The outrigger of a sliding table saw is a welded frame that carries the outer half of a board. Two of these members run outward from the carriage. Distances are from the member's inner end.

- Inner end: butts against a hook 50 mm wide, which hangs on the carriage 51 mm further in.
- Cross tubes meet its side: one 80 mm high at 0 to 40 mm, with its top at table height, and one 40 mm high at 1,092 to 1,132 mm. Their undersides are level. The second leads to the outer support.
- A 30 mm square brace meets the side at 796 mm on one member and 964 mm on the other.
- Bars 40 mm high lie on top and bring the board to table height. One is centred at 425 mm; another is held by a vertical M6 screw at 799 mm.
- Load: a whole 90 kg board, 883 N, at 595 mm.
- 600 a year.

The height follows from the levels. The first cross tube is 80 mm high and the bars on top take 40 mm, which leaves 40 mm for this member. I take rectangular tube of 50 x 40 x 2 mm in S235, as wide as the hook, so that their sides are flush for welding.

Between hook and outer cross tube the span is 1,163 mm. The load gives 883 N x 646 x 517 / 1,163 = 254 Nm, and with 4,200 mm³ that is 60 MPa. Two millimetres of wall are enough.

The tube is sawn to 1,132 mm, flush with the outer cross tube. A 6.6 mm hole at 799 mm passes through top and bottom for the M6 screw. There are also cross holes at mid-height, where bending stress is lowest: 12 mm at 175 and 255 mm, and 16 mm at 1,035 and 1,059 mm. The tube is coated with the welded frame.

The part in OpenSCAD (millimetres):

```openscad
// Side tube, drawn on end: z runs outward from its inner end, and y is up when it is in place.

$fn = 96;
eps = 0.1;

RIGGER_IN = -440;
RIGGER_OUT = -1572;
SIDE_TUBE_W = 50;
TUBE_H = 40;
TUBE_T = 2;
MITRE_BAR_Y = -1222;
MITRE_SCREW_Y = MITRE_BAR_Y - 17;
SQUARING_Y = [-1499, -1475];

// Rotations that point the z axis that way
RIGHT = [0, 90, 0];
BACK = [-90, 0, 0];

module drill(points, way, d, depth) {
    for (p = points)
        translate(p)
            rotate(way)
                translate([0, 0, -eps])
                    cylinder(d = d, h = depth + 2 * eps);
}

module rounded_rectangle(w, h, r) {
    offset(r = r)
        square([w - 2 * r, h - 2 * r], center = true);
}

// Rectangular tube along z.
module box_tube(w, h, wall, length) {
    r = 2 * wall;
    linear_extrude(length)
        difference() {
            rounded_rectangle(w, h, r);
            rounded_rectangle(w - 2 * wall, h - 2 * wall, r - wall);
        }
}

module side_tube() {
    difference() {
        box_tube(SIDE_TUBE_W, TUBE_H, TUBE_T, RIGGER_IN - RIGGER_OUT);
        drill([for (z = [175, 255]) [-SIDE_TUBE_W / 2, 0, z]], RIGHT, 12, SIDE_TUBE_W);
        drill([[0, -TUBE_H / 2, RIGGER_IN - MITRE_SCREW_Y]], BACK, 6.6, TUBE_H);
        drill([for (y = SQUARING_Y) [-SIDE_TUBE_W / 2, 0, RIGGER_IN - y]], RIGHT, 16, SIDE_TUBE_W);
    }
}

side_tube();
```
